Each end of a servo stator needs an insulator between the steel and twelve needle-wound coils of 0.9 mm wire; 20,000 are used a year, in windings that run hot and are varnished. With the end of the steel stack as zero height and one tooth at 0°, the teeth are 10.5 mm wide between radii of 38.8 and 52 mm, slot liners stand 3 mm up beside them, and 2.5 mm holes for location lie at 56.5 mm radius, at 210 and 330°, on both ends. At one end it also holds 24 terminal pins of 1 mm, 53.7 mm out along each tooth and 7 mm to either side, whose wire wraps begin at 11 mm height and take 1.8 mm, and a ring-shaped circuit board at 13.5 mm with 2.7 mm holes at 54 mm radius, at 30, 150 and 240°; all this stays inside a 118 mm bore and clear of a 73 mm rotor.

The location holes mirror each other, so one moulding, turned over, serves both ends; at the end without a board its pin posts stay empty. Glass-filled PA6 in a V0 grade keeps its shape under wire tension and heat.

A 2 mm ring, 117 mm across, joins twelve saddles. Each saddle is as wide as the tooth and 4 mm high, so it tops the 3 mm liners, and 1 mm corner radii spare the wire's enamel. Cores from below leave the saddles about 2 mm thick against sink marks. Cheeks 11 mm high outside and 8 mm inside keep the turns from spilling toward the housing or the rotor.

Pin posts end at 11 mm and hold each pin 4 mm deep. The wraps end at 12.8 mm, so 0.7 mm remains under the board, which rests on three posts at 13.5 mm. Their uneven angles let the board go on in only one position. Two pegs, 0.08 mm oversize, press into the steel and hold the ring until the coils tie it down.

The model, in CadQuery:

```python
"""Tooth insulator."""

import math
import cadquery as cq

SLOTS = 12
TOOTH_W, SHOE_BACK, SLOT_BACK, SLOT_MOUTH = 10.5, 38.8, 52, 3
END_RING_D, END_RING_T, SADDLE_T, SADDLE_R, CHEEK_T, CHEEK_H, INNER_CHEEK_H = 117, 2, 4, 1, 1.6, 11, 8
YOKE_HOLE_D, YOKE_HOLE_R, YOKE_HOLE_ANGLES, YOKE_PEG_L = 2.5, 56.5, (210, 330), 3  # for the insulators' pegs
COIL_FROM = 39.6
COIL_PIN_AT = (53.7, 7)
COIL_PIN_D = 1
COIL_PIN_SUNK = 4
COIL_PIN_GRIP = 0.01  # the pin's knurl cuts into its post, so the post is hardly stretched
BOARD_T = 1.6
LINK_POST_H, LINK_PEG_D, LINK_PEG_L, LINK_PEG_ANGLES = 13.5, 2.5, 3.5, (30, 150, 240)  # unevenly spaced, so that the board goes on one way


def polar(r, angle):
    return r * math.cos(math.radians(angle)), r * math.sin(math.radians(angle))


def spun(point, angle):
    x, y = point
    c, s = polar(1, angle)
    return x * c - y * s, x * s + y * c


def prism(x, y, height, draft=1.0):
    """A box over two spans, up from z = 0, that narrows by the draft."""
    length, width = x[1] - x[0], y[1] - y[0]
    less = 2 * height * math.tan(math.radians(draft))
    return (
        cq.Workplane("XY", origin=((x[0] + x[1]) / 2, (y[0] + y[1]) / 2, 0))
        .rect(length, width)
        .workplane(offset=height)
        .rect(length - less, width - less)
        .loft(ruled=True)
    )


def pegs(d, places, z, length, draft=0.0):
    """Round pins, bosses or holes, up from z, or down from it if the length is negative."""
    sketch = cq.Workplane("XY", origin=(0, 0, z)).pushPoints(places)
    if not draft:
        return sketch.circle(d / 2).extrude(length)
    tip = d / 2 - abs(length) * math.tan(math.radians(draft))
    cone = cq.Solid.makeCone(d / 2, tip, abs(length), cq.Vector(0, 0, 0), cq.Vector(0, 0, math.copysign(1, length)))
    return sketch.eachpoint(lambda loc: cone.moved(loc), useLocalCoordinates=True)


TEETH = [k * 360 / SLOTS for k in range(SLOTS)]
YOKE_HOLES = [polar(YOKE_HOLE_R, a) for a in YOKE_HOLE_ANGLES]


def beside_middle(x, gap=0.0):
    """The point at x that lies so far short of the slot's middle line."""
    half = math.radians(180 / SLOTS)
    return x, x * math.tan(half) - gap / math.cos(half)


PIN_PAIR = [(COIL_PIN_AT[0], side * COIL_PIN_AT[1]) for side in (-1, 1)]
COIL_PINS = [spun(p, a) for a in TEETH for p in PIN_PAIR]
LINK_PEGS = [polar(COIL_PIN_AT[0] + 0.3, a) for a in LINK_PEG_ANGLES]


def flats(across):
    """The corners of a polygon with a flat across every tooth, so far from the axis."""
    return [spun(beside_middle(across), a) for a in TEETH]


def cheek(across, lean):
    """A solid with a flat across every tooth, from the ring up to the cheeks' top."""
    return (
        cq.Workplane("XY", origin=(0, 0, END_RING_T))
        .polyline(flats(across))
        .close()
        .workplane(offset=CHEEK_H - END_RING_T)
        .polyline(flats(across + lean))
        .close()
        .loft(ruled=True)
    )


def make_tooth_insulator():
    """One ring for each end of the stack: a saddle and cheeks on every tooth, posts for the coil pins, and pegs for the stack and the link board."""
    part = (
        cq.Workplane("XY")
        .circle(END_RING_D / 2)
        .polyline(flats(SLOT_BACK))
        .close()
        .extrude(END_RING_T)
    )
    part = part.union(cheek(SLOT_BACK + CHEEK_T + 0.2, -0.15).cut(cheek(SLOT_BACK, 0.15)))

    flank, (shoe, tip) = TOOTH_W / 2, beside_middle(SHOE_BACK - CHEEK_T, SLOT_MOUTH / 2)
    tooth = (
        cq.Workplane("XY", origin=(SHOE_BACK - 0.5, 0, 0))
        .box(SLOT_BACK - SHOE_BACK + 1, TOOTH_W, SADDLE_T, centered=(False, True, False))
        .edges("|X and >Z")
        .fillet(SADDLE_R)
        .union(prism((shoe, SHOE_BACK), (-tip, tip), INNER_CHEEK_H))
        .cut(prism((COIL_FROM + 1, SLOT_BACK - 1.5), (2 - flank, flank - 2), SADDLE_T - END_RING_T, 3))
    )
    for angle in TEETH:
        part = part.union(tooth.rotate((0, 0, 0), (0, 0, 1), angle))

    return (
        part.union(pegs(3.2, COIL_PINS, END_RING_T, CHEEK_H - END_RING_T, draft=1))
        .cut(pegs(COIL_PIN_D - COIL_PIN_GRIP, COIL_PINS, CHEEK_H, -COIL_PIN_SUNK))
        .union(pegs(3.8, LINK_PEGS, END_RING_T, LINK_POST_H - END_RING_T, draft=0.8))
        .union(pegs(LINK_PEG_D, LINK_PEGS, LINK_POST_H, BOARD_T))
        .union(pegs(LINK_PEG_D, LINK_PEGS, LINK_POST_H + BOARD_T, LINK_PEG_L - BOARD_T, draft=12))
        .union(pegs(YOKE_HOLE_D + 0.08, YOKE_HOLES, 0, 1 - YOKE_PEG_L))
        .union(pegs(YOKE_HOLE_D + 0.08, YOKE_HOLES, 1 - YOKE_PEG_L, -1, draft=25))
    )


result = make_tooth_insulator()
```
